A small motor in a flapping toy needs a pinion on its 0.8 mm knurled shaft, which stands 3 mm out of the motor's face. It drives a 35-tooth wheel of module 0.3 and 20° pressure angle at 6.27 mm between centres, for a 5:1 reduction. The wheel's teeth are set 0.135 mm inward, and it runs from 1.5 to 2.5 mm ahead of the motor's face. Other gears turn 4.4 mm ahead of that face. The motor gives 0.32 mN·m at 23,000 rpm and 0.93 stalled. The teeth get a little grease, and we need 200,000 a year.

Five to one against 35 teeth means 7 teeth, and with so few the trouble is the wall between tooth root and shaft. I move the teeth 0.135 mm outward, to match the wheel. The root radius becomes 0.81 mm and leaves 0.43 mm around the 0.75 mm bore; unshifted teeth would leave 0.3. At stall the tooth force is 0.93/1.05, about 0.9 N, which moulded PA6 carries.

The bore is 0.05 mm under the shaft, so the pinion presses on and needs no glue. It is blind, 2 mm deep: the shaft bottoms in it and sets the position, with the rear end 1 mm clear of the motor. The closed front end runs free and takes the gate in its middle, away from teeth and bore. At 2.6 mm long, the pinion overlaps the 1 mm wheel on both sides.

CAD program (build123d, mm):

```python
"""Pinion. Z runs from its closed front end toward the motor, whose face lies at Z = 3.6."""

import math
from build123d import *

MODULE, PRESSURE_ANGLE, TOOTH_THINNING = 0.3, 20, 0.03
PINION_TEETH = 7
PINION_SHIFT = 0.45
PINION_ADDENDUM = 0.8
PINION_FRONT, PINION_FACE, PINION_BORE = 0.2, 2.6, 0.75  # the shaft bottoms in its blind bore
LEAD_IN = 0.3
EDGE_BREAK = 0.1
MOTOR_SHAFT_LENGTH = 3
PLATE_REAR = 3.8  # the motor's face, measured from the same zero as PINION_FRONT


def polar(radius, degrees, centre=(0, 0)):
    return (centre[0] + radius * math.cos(math.radians(degrees)), centre[1] + radius * math.sin(math.radians(degrees)))


def pin_seat(at, diameter, mouth, floor, lead_in=LEAD_IN):
    """The room that a core pin leaves along Z: a bore with a lead-in at its mouth."""
    way = math.copysign(1, floor - mouth)
    with BuildPart(mode=Mode.PRIVATE) as seat:
        with BuildSketch(Plane.XZ):
            Polygon((0, mouth), (diameter / 2 + lead_in, mouth), (diameter / 2, mouth + way * lead_in), (diameter / 2, floor), (0, floor), align=None)
        revolve(axis=Axis.Z)
    return Pos(*at) * seat.part


def gear_outline(teeth, shift=0.0, addendum=1.0, phase=0.0):
    """Involute teeth, the first one at phase."""
    pitch, angle = MODULE * teeth / 2, math.radians(PRESSURE_ANGLE)
    base, root, tip = pitch * math.cos(angle), pitch + MODULE * (shift - 1.25), pitch + MODULE * (shift + addendum)

    def half_tooth(radius):
        roll = math.acos(min(base / radius, 1))
        return math.degrees((math.pi / 2 + 2 * shift * math.tan(angle) - TOOTH_THINNING / MODULE) / teeth + math.tan(angle) - angle - math.tan(roll) + roll)

    flank = [base, base + 0.4 * (tip - base), tip]
    with BuildSketch(mode=Mode.PRIVATE) as outline:
        with BuildLine():
            for middle in (phase + 360 * k / teeth for k in range(teeth)):
                for side in (-1, 1):
                    Line(polar(root, middle + side * half_tooth(base)), polar(base, middle + side * half_tooth(base)))
                    ThreePointArc(*(polar(radius, middle + side * half_tooth(radius)) for radius in flank))
                Line(polar(tip, middle - half_tooth(tip)), polar(tip, middle + half_tooth(tip)))
                Line(polar(root, middle + half_tooth(base)), polar(root, middle + 360 / teeth - half_tooth(base)))
        make_face()
    return outline.sketch


with BuildPart() as pinion:
    extrude(gear_outline(PINION_TEETH, PINION_SHIFT, PINION_ADDENDUM), amount=PINION_FACE, dir=(0, 0, 1))
    add(pin_seat((0, 0), PINION_BORE, PINION_FACE, PLATE_REAR - MOTOR_SHAFT_LENGTH - PINION_FRONT, 2 * EDGE_BREAK), mode=Mode.SUBTRACT)

result = pinion.part
```
